Grease must stay in a ball bearing and grit out, while any surplus pumped in by a gun can escape. This ring does the rubbing part of the job on each side. Positions are from the ball plane, outward.

- Fixed to a steel web 0.4 mm thick, its faces at 9.5 and 9.9 mm, with a 68 mm hole.
- Seals on a ground steel land of 63 mm diameter, free from 5.4 to 9.9 mm, turning at up to 2,300 r/min.
- Keeps clear of a slinger that turns with the shaft: hub 63.3 mm across from 10.2 mm outward, rim 73.8 mm inside from 10.5 mm.
- Keeps clear of the ball cage, which can come to 8.15 mm outside 68.2 mm diameter.
- Lithium grease, dust and water, -20 to 100 °C.
- Two to a bearing, so 120,000 a year.

The land runs past the lip at 7.6 m/s in lithium grease, which nitrile rubber stands. I compression-mould it straight onto the web, so there is no separate joint to leak. The rubber wraps the hole's edge and covers 1.5 mm of both faces, 0.8 mm thick. That leaves 0.55 mm to the cage at its closest.

From a knee at 32.5 mm radius the lip leans outward at 35 degrees, away from the balls. Pressure from inside lifts it and lets surplus grease out; dirt from outside presses it down.

Its edge is moulded at 62.2 mm diameter and touches at 8.6 mm, well inside the land. Fitting stretches it by 0.8 mm, or 1.3%, and this stretch alone presses it on, with no spring. The lip is 0.8 mm thick and ends in a small flat, which keeps mould flash off the sealing edge.

CAD program (build123d, mm):

```python
"""Seal lip."""

import math
from build123d import *

LAND_D = 63
SEAL_SEAT_Z = 9.5
CASE_T = 0.4
CASE_WEB_Z, CASE_HOLE = SEAL_SEAT_Z, 68  # the web leaves room for the cage
LIP_T, LIP_BOND = 0.8, 1.5  # the rubber wraps both faces of the web
LIP_Z, LIP_ANGLE, LIP_KNEE_R = 8.6, 35, 32.5  # from its knee the lip leans outward
LIP_GRIP = 0.4  # the lip is drawn as moulded, this far into the land


def lip_corners():
    """The (r, z) corners of the lip: the knee's outer side, the tip, the sealing edge, the knee's inner side."""
    lean, edge = math.radians(LIP_ANGLE), LAND_D / 2 - LIP_GRIP
    knee = LIP_Z - (LIP_KNEE_R - edge) * math.tan(lean)
    return [(LIP_KNEE_R, knee + LIP_T / math.cos(lean)), (edge + LIP_T * math.sin(lean), LIP_Z + LIP_T * math.cos(lean)),
            (edge, LIP_Z), (LIP_KNEE_R, knee)]


hole, bond = CASE_HOLE / 2, CASE_HOLE / 2 + LIP_BOND
inside, outside = CASE_WEB_Z - LIP_T, CASE_WEB_Z + CASE_T + LIP_T
with BuildPart() as lip:
    with BuildSketch(Plane.XZ):
        Polygon(*lip_corners(), (hole, inside), (bond, inside), (bond, outside), (hole - LIP_T / 2, outside),
                (hole - LIP_T, CASE_WEB_Z), align=None)
        with Locations((hole, CASE_WEB_Z)):
            Rectangle(LIP_BOND, CASE_T, align=Align.MIN, mode=Mode.SUBTRACT)
    revolve(axis=Axis.Z)

result = lip.part
```
